Between the windscreen and the right side window of a small aircraft, a skin panel must close the body and carry both edges. Positions are x aft from the nose, y right and z up from the ground. The windscreen's edge runs at y 300 and needs a bonding band 20 mm wide. The side window frame's rim passes x 440, z 960 and x 800, z 1210, and needs a 25 mm lap. Behind it a door's front edge rises from x 655, z 1030 to x 1108, z 1447, and above the window frame the panel must reach behind that edge. Other skins meet it at x 280, z 660 and z 1435; the one below stops 0.6 mm short of z 660. The body is 400 wide each side and 1130 high at x 400, and 540 and 1432 at x 900. Air loads it with 1.5 kPa, in rain and sun. Sixty are needed each year.

Three edges of this panel are landings for something else, so its outline follows mostly from the laps. Its inner edge lies at y 275. That is 25 mm under the windscreen, which holds the 20 mm bonding band and leaves 5 mm over. Along the side window it runs 25 mm inside the frame's rim. Its slanting rear edge lies 40 to 43 mm behind the door's edge, so no gap opens to the cabin.

The surface is the body's own, curved both ways. That calls for a drawn sheet: 0.91 mm 5052-H32, cut by laser, pressed between matched tools and trimmed. A folded strip couldn't follow it.

There are no holes, because the window frame and the windscreen's bed are both bonded on. Gaps of 0.6 mm at the nose and the roof keep the skins from touching. Left open, these gaps and the one below would let rain in, so all three are filled with paintable polyurethane sealant. At the roof the panel's edge is free, and sealant alone could tear as the air moves it. There a strip of the same sheet, 40 mm wide and as long as that edge, is bonded inside across both skins: first to this panel, then to the roof skin as that comes on. The strip is a piece of its own, and the roof skin's designer is asked to keep 20 mm clear for it inside that skin's lower edge. The panel is painted against the weather.

CAD program (CadQuery, mm):

```python
"""Right screen post."""

import math
import cadquery as cq

SKIN_T = 0.91
SEAM = 0.6  # gap to the next skin, filled with sealant
FUSELAGE_ROWS = [
    (0, 0, 615, 615, 615, 2.0), (100, 215, 425, 625, 845, 2.1), (400, 400, 320, 675, 1130, 2.3),
    (900, 540, 285, 780, 1432, 2.5), (1500, 610, 280, 900, 1658, 2.6), (2200, 625, 315, 1020, 1800, 2.7),
    (2950, 570, 432, 1110, 1778, 2.7), (3600, 455, 620, 1195, 1722, 2.6), (4200, 330, 838, 1265, 1670, 2.4),
    (4850, 220, 1058, 1320, 1612, 2.2), (5500, 135, 1245, 1360, 1532, 2.1), (5800, 75, 1325, 1375, 1455, 2.0),
    (5900, 0, 1380, 1380, 1380, 2.0)]
NOSE_X = 280
CAP_Z = 660
ROOF_Z = 1435
SCREEN_HALF, LAP = 300, 25
OVAL_OUTER = [(293, 715), (440, 960), (800, 1210), (1450, 1420), (2270, 1512), (3150, 1495), (3640, 1358), (3740, 1200),
              (3640, 1025), (3330, 830), (2850, 650), (2050, 495), (1180, 436), (600, 493), (355, 590)]
DOOR_FRONT_X, DOOR_KNEE_Z, DOOR_TOP = 655, 1030, [(1108, 1447), (1705, 1492)]
FAR = 7000


def spread(first, last, count):
    return [first + (last - first) * k / count for k in range(count + 1)]


def fair(xs, ys):
    """The curve that a batten takes through the given points."""
    h = [b - a for a, b in zip(xs, xs[1:])]
    lean, load, bend = [0], [0], [0] * len(xs)
    for k in range(1, len(h)):
        pivot = 2 * (h[k - 1] + h[k]) - h[k - 1] * lean[-1]
        load.append((6 * ((ys[k + 1] - ys[k]) / h[k] - (ys[k] - ys[k - 1]) / h[k - 1]) - h[k - 1] * load[-1]) / pivot)
        lean.append(h[k] / pivot)
    for k in range(len(h) - 1, 0, -1):
        bend[k] = load[k] - lean[k] * bend[k + 1]

    def value(x):
        k = min(max(sum(start <= x for start in xs) - 1, 0), len(h) - 1)
        b = (x - xs[k]) / h[k]
        a = 1 - b
        return a * ys[k] + b * ys[k + 1] + ((a ** 3 - a) * bend[k] + (b ** 3 - b) * bend[k + 1]) * h[k] ** 2 / 6
    return value


def spline(points):
    return cq.Edge.makeSpline([cq.Vector(*p) for p in points], parameters=list(range(len(points))))


def slab(outer, inner):
    """The solid between two grids of points."""
    pairs = [(spline(a), spline(b)) for a, b in zip(outer, inner)]
    loops = [
        cq.Wire.assembleEdges([
            a,
            cq.Edge.makeLine(a.endPoint(), b.endPoint()),
            b,
            cq.Edge.makeLine(b.startPoint(), a.startPoint()),
        ])
        for a, b in pairs
    ]
    ends = [cq.Face.makeRuledSurface(*pairs[k]) for k in (0, -1)]
    sides = cq.Solid.makeLoft(loops).Faces()[:4]
    return cq.Solid.makeSolid(cq.Shell.makeShell([*sides, *ends])).fix()


class Hull:
    """A body along x with round ends. u runs from 0 to pi along it, v round it from the top over +y.

    point(u, v) gives the surface; at(u, v, out) what lies so far outside it."""

    def __init__(self, rows):
        self.start, self.length = rows[0][0], rows[-1][0] - rows[0][0]
        self.curves = [fair([self.u(row[0]) for row in rows], column) for column in list(zip(*rows))[1:]]

    def u(self, x):
        return math.acos(min(max(1 - 2 * (x - self.start) / self.length, -1), 1))

    def point(self, u, v):
        half, bottom, middle, top, n = [curve(u) for curve in self.curves]
        s, c = math.sin(v), math.cos(v)
        r = (abs(s) ** n + abs(c) ** n) ** (-1 / n)
        return self.start + self.length * (1 - math.cos(u)) / 2, half * r * s, middle + (top - middle if c > 0 else middle - bottom) * r * c

    def normal(self, u, v, step=1e-4):
        a = [q - p for p, q in zip(self.point(u - step, v), self.point(u + step, v))]
        b = [q - p for p, q in zip(self.point(u, v - step), self.point(u, v + step))]
        n = (a[1] * b[2] - a[2] * b[1], a[2] * b[0] - a[0] * b[2], a[0] * b[1] - a[1] * b[0])
        return tuple(c / math.hypot(*n) for c in n)

    def at(self, u, v, out=0):
        return tuple(p + out * n for p, n in zip(self.point(u, v), self.normal(u, v))) if out else self.point(u, v)

    def stations(self, x0, x1, step):
        u0, u1 = max(self.u(x0), 0.02), min(self.u(x1), math.pi - 0.02)
        return spread(u0, u1, max(round((u1 - u0) / step), 6))

    def patch(self, x0, x1, v0, v1):
        """A grid from x0 to x1, and from v0 to v1 in degrees."""
        round_it = spread(math.radians(v0), math.radians(v1), max(round((v1 - v0) / 6), 6))
        return [[(u, v) for v in round_it] for u in self.stations(x0, x1, 0.05)]

    def sheet(self, grid, outer, inner):
        """The wall between two offsets, with square edges."""
        return slab(*([[self.at(u, v, out) for u, v in row] for row in grid] for out in (outer, inner)))


FUSELAGE = Hull(FUSELAGE_ROWS)


def oval(grow):
    """The oval on the cabin's side, seen from the side."""
    edge = cq.Edge.makeSpline([cq.Vector(a, b, 0) for a, b in OVAL_OUTER[::-1]], periodic=True)
    turns = [(edge.positionAt(t), edge.tangentAt(t)) for t in spread(0, 1, 90)[:-1]]
    return [(p.x + grow * t.y, p.y - grow * t.x) for p, t in turns]


def fuselage_sheet(x0, x1, v0, v1):
    return cq.Workplane(obj=FUSELAGE.sheet(FUSELAGE.patch(x0 - 40, x1 + 40, v0, v1), 0, -SKIN_T))


def make_screen_post():
    back = [(DOOR_FRONT_X + LAP, CAP_Z), (DOOR_FRONT_X + LAP, DOOR_KNEE_Z - LAP), (DOOR_TOP[0][0] + 2 * LAP, ROOF_Z - SEAM)]
    opening = cq.Workplane("XZ").spline(oval(-LAP), periodic=True, makeWire=True).extrude(FAR, both=True)
    outline = (
        cq.Workplane("XZ", origin=(0, SCREEN_HALF - LAP, 0))
        .polyline([(NOSE_X + SEAM, CAP_Z), *back, (NOSE_X + SEAM, ROOF_Z - SEAM)])
        .close()
        .extrude(-FAR)
        .cut(opening)
    )
    return fuselage_sheet(NOSE_X, DOOR_TOP[0][0] + 60, 18, 96).intersect(outline)


result = make_screen_post()
```
